A leg brace is worn round the thigh by a fabric wrap. A soft pad on the outside of that wrap, on the wearer's right, takes knocks from chairs and door frames.

- The wrap's outer face is a cone, wider toward the top, with a half angle of 5.5°. Its radius is 76 mm at 138 mm above the knee pin, 80 mm at 176 and 84 mm at 214.
- A sloping metal strut lies in front of the pad, and other pads lie behind and below it. The free field, in degrees from the front toward the right, is 70 to 94 at 138 mm, 54 to 93 at 176 mm and 50 to 74 at 214 mm.
- The pad is stitched to the wrap round its rim.
- It must follow the wrap as that is laced, and have no hard edge.
- Indoor use, skin and clothing contact. 100 a year.

A knock should meet thickness over most of the pad, and clothing should find no hard edge. The pad is therefore a full dome, pressed in foam, that rises to 13 mm and rounds down steeply to the wrap at its rim, where it is stitched. The model's loft stops just short of the dome's tips. With the tips on the wrap's face, that would leave a flat face about 4 mm high and 15 mm wide at top and bottom, with an edge that clothing can find. The tips therefore lie 7 mm under the wrap's face: the dome has sunk into it before the loft stops, and no end face is left.

The free field leans forward as it rises, and the outline leans with it. The pad is about 74 mm high. At mid-height it spans 35° of the wrap, which is 80 mm × 0.61 rad = 49 mm of arc. It narrows toward both ends, at the lower one to between about 73° and 87°, and so stays clear of the strut in front and the pads behind.

Its back is hollowed to the wrap's own cone. A flat back would have to be bent on, and would pull at the stitches.

The model, in FreeCAD:

```python
"""Front pad. Turns count from the front toward the wearer's left, so those on the right are negative; z is up from the knee pin."""

import math
import FreeCAD as App
import Part
from FreeCAD import Vector

PAD, TIP_SUNK = 13, 7  # the dome's tips lie this deep under the wrap's face, so that no end face stands out of it
THIGH_CONE = (63, 5.5)
THIGH_PADS = {
    "front": [(138, -92, -68), (176, -91, -56), (214, -72, -52)],
}


def sin(angle):
    return math.sin(math.radians(angle))


def cos(angle):
    return math.cos(math.radians(angle))


def tan(angle):
    return math.tan(math.radians(angle))


def middle(layer):
    return (layer[0] + layer[1]) / 2


def on_cone(cone, turn, z):
    radius = cone[0] + z * tan(cone[1])
    return Vector(radius * sin(turn), -radius * cos(turn), z)


def limb(cone, low, high):
    return Part.makeCone(cone[0] + low * tan(cone[1]), cone[0] + high * tan(cone[1]), high - low, Vector(0, 0, low))


def pad_turn(rows):
    """A pad is drawn facing forward, and turned by this to its place."""
    return middle(rows[1][1:])


def cushion(cone, rows):
    """A pad's quilted dome, carried on into the limb."""
    sections = []
    for arc in range(10, 180, 16):
        k = -cos(arc)
        z, start, end = (b + k * (c - a) / 2 + k * k * (a + c - 2 * b) / 2 for a, b, c in zip(*rows))
        centre = (start + end) / 2 - pad_turn(rows)
        half = (end - start) / 2 * sin(arc) ** 0.4
        full = (PAD + TIP_SUNK) * sin(arc) ** 0.7 - TIP_SUNK
        crown = [(-half, -2), *((-half * cos(t), full * sin(t) ** 0.5) for t in range(18, 180, 18)), (half, -2)]
        points = [on_cone(cone, centre + turn, z) - Vector(0, lift / cos(centre + turn), 0) for turn, lift in crown]
        core = on_cone(cone, centre, z) * 0.5 + Vector(0, 0, z / 2)
        spline = Part.BSplineCurve()
        spline.interpolate(Points=points, Parameters=[float(i) for i in range(len(points))])
        sections.append(Part.Wire([
            spline.toShape(),
            Part.LineSegment(points[-1], core).toShape(),
            Part.LineSegment(core, points[0]).toShape(),
        ]))
    return Part.makeLoft(sections, True, False, False, 8)


cone = THIGH_CONE
rows = THIGH_PADS["front"]

pad = cushion(cone, rows).cut(limb(cone, rows[0][0] - 30, rows[-1][0] + 30))

result = pad
Part.show(result)
```
